Please design the joint piece in a toy robot's hip. It lets the leg swing 17° each way about an upright axis and tip 9° about a level one that crosses it.

Datum is the crossing point. The upright axis is a fixed 3 mm steel pin. Fixed posts end 8.1 mm below the datum and 8.2 mm above it. The leg has two acetal cheeks, 3 mm thick, whose inner faces stand 3.9 mm either side of the datum, with 4.0 mm holes, 4.6 mm at the mouth, on the level axis.

While walking, the leg pushes the joint upward with up to 41 N. If a child holds the foot, 81 N act along the level axis. Of these, 21 N come from the foot, 93 mm below the datum, and so also twist the joint with 2.0 N m about the leg's length. Two swings a second, greased, indoors. Six a robot, 1.2 million a year.

Two axes have to cross in a space 16.3 mm high and 7.8 mm between the cheeks. One PA6 moulding does it, with no second pin. Nylon runs well on both the steel pin and the acetal cheeks.

The upright barrel is 7 mm thick and 16 mm long, which leaves 0.3 mm of end play. Its 3.2 mm bore is parallel over the full length, so the leg rocks no more than 0.7° either way on the pin, which is 1.2 mm at the foot.

Trunnions of 5 mm turn in the cheeks. With 21 N on each, 1.65 mm out from the shoulder, bending is 35 N mm / 12.3 mm³, about 3 MPa. The twist from a held foot sets their size: 2.0 N m over 10.8 mm is 185 N on each, and 305 N mm / 12.3 mm³ is about 25 MPa, where moist PA6 yields at about 45 MPa. Trunnions of 3.8 mm, which would suit the cheeks' 4.0 mm holes, would bend at about 57 MPa. I therefore ask the leg's designer to open these holes to 5.2 mm, 5.8 mm at the mouth; the part doesn't fit the cheeks without that. The 81 N land on an 8 mm shoulder with 24 mm² of face round the wider mouth, some 3.4 MPa. Each shoulder stops 0.15 mm short of its cheek. The mould parts through the trunnions and opens along the bore, so no slide is needed.

The part in CadQuery (millimetres):

```python
"""Hip cross. Turns on the upright hip pin and carries the leg on its trunnions."""

import math
import cadquery as cq

DRAFT = 1.0
AXLE_RUN = 3.2
CROSS_D, CROSS_HALF, TRUNNION, SHOULDER = 7, 8, 5, 8  # for holes of 5.2 in the cheeks, 5.8 at the mouth


def lean(height, draft=DRAFT):
    return abs(height) * math.tan(math.radians(draft))


CHEEK = CROSS_D / 2 + 0.4

# A round post that tapers from the middle toward both ends
end_r = CROSS_D / 2 - lean(CROSS_HALF)
post = (
    cq.Workplane("XZ")
    .polyline([(0, -CROSS_HALF), (end_r, -CROSS_HALF), (CROSS_D / 2, 0), (end_r, CROSS_HALF), (0, CROSS_HALF)])
    .close()
    .revolve(360, (0, 0), (0, 1))
)

shoulders = cq.Workplane("XZ").circle(SHOULDER / 2).extrude(CHEEK - 0.15, both=True)
trunnions = (
    cq.Workplane("XZ")
    .circle(TRUNNION / 2)
    .extrude(CHEEK + 2.9, both=True)
    .faces("<Y or >Y")
    .chamfer(0.3)
)

# A hole for the hip pin, with a lead-in at its upper mouth
r = AXLE_RUN / 2
socket = (
    cq.Workplane("XZ")
    .polyline([
        (0, CROSS_HALF + 0.3),
        (r + 0.3, CROSS_HALF + 0.3),
        (r + 0.3, CROSS_HALF),
        (r, CROSS_HALF - 0.4),
        (r, -CROSS_HALF - 1),
        (0, -CROSS_HALF - 1),
    ])
    .close()
    .revolve(360, (0, 0), (0, 1))
)

result = post.union(shoulders).union(trunnions).cut(socket)
```
